- Holds eight outlet couplings in a row in front of an instrument, where the user swaps them by hand.
- Datum: the instrument's front face, and a row of three M3 threads in it at −106, 0 and +106 mm.
- Each coupling has a neck 4 mm across and 3.2 mm long between two 6 mm flanges.
- Coupling axes are upright, 27 mm in front of the face and 26.5 mm apart, centred on the middle thread. The underside of the upper flange lies 14 mm above the threads.
- A coupling goes in and out from the front with about 10 N, and must not drop out by itself.
- Methanol and acetonitrile drip on it.
- 200 a year, with no mould.

The couplings need a springy grip in a material that solvents leave alone. Polypropylene gives both. A 3 mm sheet is cut flat, then bent hot into an angle, which needs only a simple form. The sheet fits the 3.2 mm neck with 0.2 mm of play.

The shelf is 232 mm wide and reaches 31 mm forward. A 20 mm flange hangs down against the face, with three 3.4 mm holes.

Each coupling snaps into a 4.2 mm keyhole through a throat of 3.2 mm. The 4 mm neck must push the throat open by 0.8 mm, so slits 1.2 mm wide free a finger beside it, 3.7 mm wide. Bending over about 14 mm, the finger pushes back with roughly 14 N sideways. The tapered mouth turns that into about 10 N at the hand, to be confirmed on a sample.

The part in CadQuery (millimetres):

```python
"""Outlet bracket. Z points up and -Y to the front; the instrument's front face is y = -3, and the middle thread lies at x = 160, z = 127."""

import cadquery as cq

WIDTH = 320
FOOT_H = 7
BASE_T = 3
MID = WIDTH / 2
FLOOR = FOOT_H + BASE_T
CLEAR = {3: 3.4, 4: 4.5, 5: 5.5}
PANEL_T = 3
SHELF_W, SHELF_REACH, SHELF_DROP, SHELF_T, SHELF_Z = 232, 31, 20, 3, FLOOR + 131
SHELF_SCREWS = [(MID + x, SHELF_Z - 14) for x in (-106, 0, 106)]
CHANNELS = 8
LOOP_PITCH = 26.5
LOOP_Y = -30
SLOT_D, SLOT_THROAT, FINGER_W, FINGER_L, FINGER_SLIT = 4.2, 3.2, 3.7, 12, 1.2  # a coupling goes in and comes out with about 10 N
LOOP_XS = [MID + (i - (CHANNELS - 1) / 2) * LOOP_PITCH for i in range(CHANNELS)]
SHELF_PATH = [(-PANEL_T - SHELF_REACH, SHELF_Z), (-PANEL_T, SHELF_Z), (-PANEL_T, SHELF_Z - SHELF_DROP)]


def folded_shelf():
    """The sheet that is folded along SHELF_PATH; it lies on the path's right."""
    back, under = -PANEL_T - SHELF_T, SHELF_Z - SHELF_T
    inside = [(back, SHELF_Z - SHELF_DROP), (back, under), (-PANEL_T - SHELF_REACH, under)]
    return (
        cq.Workplane("YZ", origin=(MID - SHELF_W / 2, 0, 0))
        .polyline(SHELF_PATH + inside)
        .close()
        .extrude(SHELF_W)
        .edges(cq.selectors.NearestToPointSelector((MID, back, under)))
        .fillet(SHELF_T)
        .edges("|X and >Y and >Z")
        .fillet(2 * SHELF_T)
    )


def coupling_slot():
    """Keyhole that a coupling snaps into from the front, past a sprung finger."""
    edge, r = -PANEL_T - SHELF_REACH - LOOP_Y, SLOT_D / 2
    throat = (
        cq.Workplane("XY")
        .polyline([(-r, 0), (-r, edge / 2), (-r - 0.6, edge), (r + 0.3, edge), (SLOT_THROAT - r, edge * 0.55), (SLOT_THROAT - r, 0)])
        .close()
        .extrude(-SHELF_T)
    )
    slot = cq.Workplane("XY").circle(r).extrude(-SHELF_T).union(throat)
    for left, start in ((r - FINGER_SLIT, 0), (r + FINGER_W, edge)):
        slit = (
            cq.Workplane("XY")
            .moveTo(left, start)
            .rect(FINGER_SLIT, FINGER_L - start, centered=False)
            .extrude(-SHELF_T)
            .edges("|Z and >Y")
            .fillet(0.4)
        )
        slot = slot.union(slit)
    return slot


bracket = folded_shelf()

slot = coupling_slot()
for x in LOOP_XS:
    bracket = bracket.cut(slot.translate((x, LOOP_Y, SHELF_Z)))

screw_holes = (
    cq.Workplane("XZ", origin=(0, -PANEL_T, 0))
    .pushPoints(SHELF_SCREWS)
    .circle(CLEAR[3] / 2)
    .extrude(SHELF_T)
)
bracket = bracket.cut(screw_holes)

result = bracket
```
